- The outdoor insulator of a 3 kV transformer bushing, standing on the earthed cover in rain and sun.
- Datum: its gasket face above the cover.
- Below the datum: a 6 mm gasket squeezed to 5 mm, 160 mm outside and 118 mm bore, then a cover 6 to 12 mm thick with a hole of 119 to 120 mm.
- The part must line that hole and reach into a porcelain cup under the cover. The cup's bore is 124 mm at the rim and 122.5 mm at its floor, which lies 57 to 63 mm below the datum. A live brass boss, 94 mm across at its top, rises through the floor and ends 8 mm above it, 49 to 55 mm below the datum. The part may touch neither the floor nor the boss.
- Through the middle: a live copper stem, 55 mm, with oil round it.
- On top: a gasket of 127 and 56 mm under a live metal disc of 128 mm.
- Clearance in air at least 60 mm, creepage at least 120 mm.
- Compression: 23 kN.
- 2,000 a year.

Creepage decides the outline. A plain column would have to be 120 mm tall and would be wet all over. With one 170 mm shed, 95 mm of height gives about 134 mm along the glaze. A drip lip under the shed keeps a band dry.

The body is round throughout, so it is turned from an extruded clay blank, glazed and fired. Both gasket faces are then ground. A groove at the spigot's root gives the grinding wheel its run-out.

The spigot is 115 mm across. Fired 3% large it is 118.5 mm and still enters the smallest hole. It is 43 mm long, so under the thinnest cover it ends 14 mm above the cup's floor and 6 mm above the live boss. Fired 3% large it takes 1.3 mm of those 6 mm, and a 70 mm cup fired 3% small takes 2.1 mm; 2.6 mm is left. The 60 mm bore clears the stem even when fired small, and leaves a wall of 27.5 mm between stem and cover.

Outer corners are rounded by 2 mm, and the inner corners under the shed by 5 mm.

The part in FreeCAD (millimetres):

```python
"""Top porcelain."""

import math

import FreeCAD as App
import Part
from FreeCAD import Vector

BODY_D = 158
CLAY_R = 2
ROOT_R = 5
TOP_H, TOP_D, FOOT_H = 95, 130, 13
CONE_D, WAIST_D = 150, 122
SHED_D, SHED_Z = 172, 75.5
LIP_D, LIP_Z, DRY_D, WAIST_Z = 162, 72, 150, 78  # drip lip and dry band under the shed
SPIGOT_D, SPIGOT_L, OIL_BORE = 115, 43, 60  # spigot for the DIN 42539 cover hole
GROOVE_W = 4  # run-out for the wheel round the spigot


def rounded_path(start, corners, end):
    """Edges from start to end, with an arc at each (point, radius) corner."""
    points = [start] + [point for point, radius in corners] + [end]
    edges = []
    last = start
    for i, (point, radius) in enumerate(corners):
        back = (points[i] - point).normalize()
        ahead = (points[i + 2] - point).normalize()
        half = back.getAngle(ahead) / 2
        tangent = radius / math.tan(half)
        arc_start = point + back * tangent
        arc_end = point + ahead * tangent
        arc_mid = point + (back + ahead).normalize() * (radius / math.sin(half) - radius)
        edges.append(Part.LineSegment(last, arc_start).toShape())
        edges.append(Part.Arc(arc_start, arc_mid, arc_end).toShape())
        last = arc_end
    edges.append(Part.LineSegment(last, end).toShape())
    return edges


spigot = [(OIL_BORE / 2, -SPIGOT_L), (SPIGOT_D / 2, -SPIGOT_L)]
foot = [(BODY_D / 2, 0), (BODY_D / 2, FOOT_H), (CONE_D / 2, FOOT_H)]
dry_band = [(WAIST_D / 2, WAIST_Z), (DRY_D / 2, WAIST_Z)]
shed = [(LIP_D / 2, LIP_Z), (SHED_D / 2, SHED_Z), (TOP_D / 2, TOP_H), (OIL_BORE / 2, TOP_H)]

corners = [
    (Vector(x, 0, z), ROOT_R if (x, z) in dry_band else CLAY_R)
    for x, z in foot + dry_band + shed + spigot
]

groove_inner = Vector(SPIGOT_D / 2, 0, 0)
groove_top = Vector((SPIGOT_D + GROOVE_W) / 2, 0, GROOVE_W / 2)
groove_outer = Vector(SPIGOT_D / 2 + GROOVE_W, 0, 0)

edges = rounded_path(groove_outer, corners, groove_inner)
edges.append(Part.Arc(groove_inner, groove_top, groove_outer).toShape())
section = Part.Face(Part.Wire(edges))
porcelain = section.revolve(Vector(0, 0, 0), Vector(0, 0, 1), 360)

result = porcelain
Part.show(result)
```
